- Presses one die of a hand-held flange shrinker. The same part, turned over about the x axis, must serve as the opposite arm.
- Datum: x rearward from the pivots, y from the centre line, z from mid-thickness.
- Pivot: 13.96 mm ground pin at (0, 17), between plates 10.5 mm apart that cover x ±12 and end round at y 29.
- Tail: 9.96 mm bolt at (74.5, 25.5), in a fork with a 10.5 mm slot.
- Die holder: flat top at y 30.5, ending at x −24.1 with a 3 mm chamfer. Shank 7.9 × 5 mm at x −33, with a flat facing forward at x −36. Its heel, up to y 24 and back to x −13.5, has an 11 mm slot. In the slot, at y 16.5, a screw head 9.5 mm across stands 2.75 mm back from x −24.1.
- A 5 mm pin at (−3, 0), shared by both arms, keeps them in step.
- Each arm opens 7°, then must stop.
- Sheet lies at y 0, back to x −17.
- Load: 30 kN at x −37, rarely 45 kN.
- 2,000 a year, outdoors.

The die force bends the arm most at the pivot: 30 kN × 37 mm = 1,110 N·m. Fork and plates leave room for only 10 mm of thickness there, so I put the strength outside them, in a rim 19.6 mm thick that sweeps round the plates and ramps down to the tail. The section at the pivot then has a modulus of about 4,200 mm³, or 260 MPa.

The half-notch for the 5 mm pin lies on the stretched edge and raises that to an estimated 900 MPa. I therefore use 42CrMo4 hardened to about 1,400 MPa yield; a rare 45 kN comes close to it.

The web runs on into the heel's slot and steadies the die. The nose has a flat seat with a 3 mm corner radius, an 8 mm socket and an M4 set screw from the front. Behind the notch, a face sloped at 7° meets its twin flat and ends the opening.

The arm is laser-cut from 20 mm plate, milled alike on both sides, hardened, ground in the bores and powder coated.

The part in CadQuery (millimetres):

```python
"""Jaw arm."""

from math import asin, atan2, cos, hypot, radians, sin, tan
import cadquery as cq

PIVOT = (0, 17)
TAIL = (74.5, 25.5)
BORE, PIVOT_BORE = 10, 14  # at the tail bolt and at the pivot pin
WEB = 10  # thickness of the web and the tail
ROCKER, ROCKER_X = 5, -3  # pin that keeps the arms in step, ahead of their most loaded section
SKIM = 0.2  # faced off each side of the rolled plate, so that no side play depends on its thickness
NOSE_PLATE = 20
NOSE_T = NOSE_PLATE - 2 * SKIM
NOSE_X, STEP_X = -42, -24
SEAT_Y, SEAT_R = 30.5, 3
THROAT_X, THROAT_Y = -13, 24.5
GUSSET = [(STEP_X, THROAT_Y, 0), (THROAT_X, 6, 0)]  # the web bridges the throat, inside the die's forked heel
ROOT_R = 0.5  # radius round the recess's floor, and chamfer at the socket's mouth
ROCK, STOP_X = 7, 11  # opened so many degrees, the arms meet flat behind the rocking pin and a die can be drawn
STOP_FACE = [(x, PIVOT[1] - PIVOT[1] / cos(radians(ROCK)) + x * tan(radians(ROCK)), 0) for x in (STOP_X - 7, STOP_X)]
ARM_CHIN = [(THROAT_X, 1, 0), (-7, 0.3, 0)]
ARM_BACK = [(17, -1.5, -6), (*TAIL, 9.5), (-10.5, 34, 24), (NOSE_X + 6, 39, 6)]
ARM_SEAT = [(NOSE_X, SEAT_Y, 0), (STEP_X - SEAT_R, SEAT_Y - SEAT_R, -SEAT_R)]
RIM_X, RIM_R = 22, 42.5  # the thick rim sweeps round this centre, then ramps down to the web
RAMP_L = 11.5
NOTCH = ROCKER + 0.2
SHANK_X = -33
SHANK_D = 8
SHANK_L = 5
SOCKET_L = SHANK_L + 2
LOCK_D = 4
LOCK_Y = SEAT_Y + 3


def outline(arcs):
    """The closed wire round arcs (x, y, radius) and their tangents, anticlockwise."""
    runs = []
    for (x0, y0, r0), (x1, y1, r1) in zip(arcs, arcs[1:] + arcs[:1]):
        way = atan2(y1 - y0, x1 - x0) + asin((r0 - r1) / hypot(x1 - x0, y1 - y0))
        dx, dy = sin(way), -cos(way)
        runs.append(((x0 + dx * r0, y0 + dy * r0), (x1 + dx * r1, y1 + dy * r1)))
    rim = cq.Workplane("XY").moveTo(*runs[0][0])
    for (_, b), (c, _) in zip(runs, runs[1:] + runs[:1]):
        rim = rim.lineTo(*b)
        if hypot(c[0] - b[0], c[1] - b[1]) > 1e-6:
            rim = rim.tangentArcPoint(c, relative=False)
    return rim.close()


# for the link plate, the fork and the die's heel
recess = (
    cq.Workplane("XY", origin=(0, 0, WEB / 2))
    .moveTo(RIM_X + 50, 0)
    .slot2D(100 + 2 * RIM_R, 2 * RIM_R)
    .extrude(NOSE_T)
    .union(
        cq.Workplane("XY", origin=(0, 0, WEB / 2))
        .rect(-2 * NOSE_X, 2 * THROAT_Y)
        .extrude(NOSE_T)
    )
    .faces("<Z")
    .edges()
    .fillet(ROOT_R)
)

# ramp at the rim's end
ramp = (
    cq.Workplane("XZ")
    .polyline([(RIM_X, NOSE_T / 2), (RIM_X + RAMP_L, WEB / 2), (TAIL[0], WEB / 2), (TAIL[0], NOSE_T / 2)])
    .close()
    .extrude(-2 * RIM_R)
)

arm = (
    outline(ARM_CHIN + STOP_FACE + ARM_BACK + ARM_SEAT + GUSSET)
    .extrude(NOSE_T / 2)
    .cut(cq.Workplane("XY").moveTo(ROCKER_X, 0).circle(NOTCH / 2).extrude(NOSE_T / 2))
    .cut(recess)
    .cut(ramp)
    .mirror("XY", union=True)
)

for place, d in ((PIVOT, PIVOT_BORE), (TAIL, BORE)):
    arm = arm.cut(cq.Workplane("XY").moveTo(*place).circle(d / 2).extrude(NOSE_T, both=True))

# blind socket with a chamfered mouth and the drill's point
socket = (
    cq.Workplane("XY", origin=(SHANK_X, SEAT_Y, 0))
    .polyline([
        (0, 0),
        (SHANK_D / 2 + ROOT_R, 0),
        (SHANK_D / 2, ROOT_R),
        (SHANK_D / 2, SOCKET_L),
        (0, SOCKET_L + SHANK_D / 2 / tan(radians(140 / 2))),
    ])
    .close()
    .revolve(360, (0, 0, 0), (0, 1, 0))
)
lock = cq.Workplane("YZ", origin=(NOSE_X, LOCK_Y, 0)).circle(LOCK_D / 2).extrude(SHANK_X - NOSE_X)

result = arm.cut(socket).cut(lock)
```
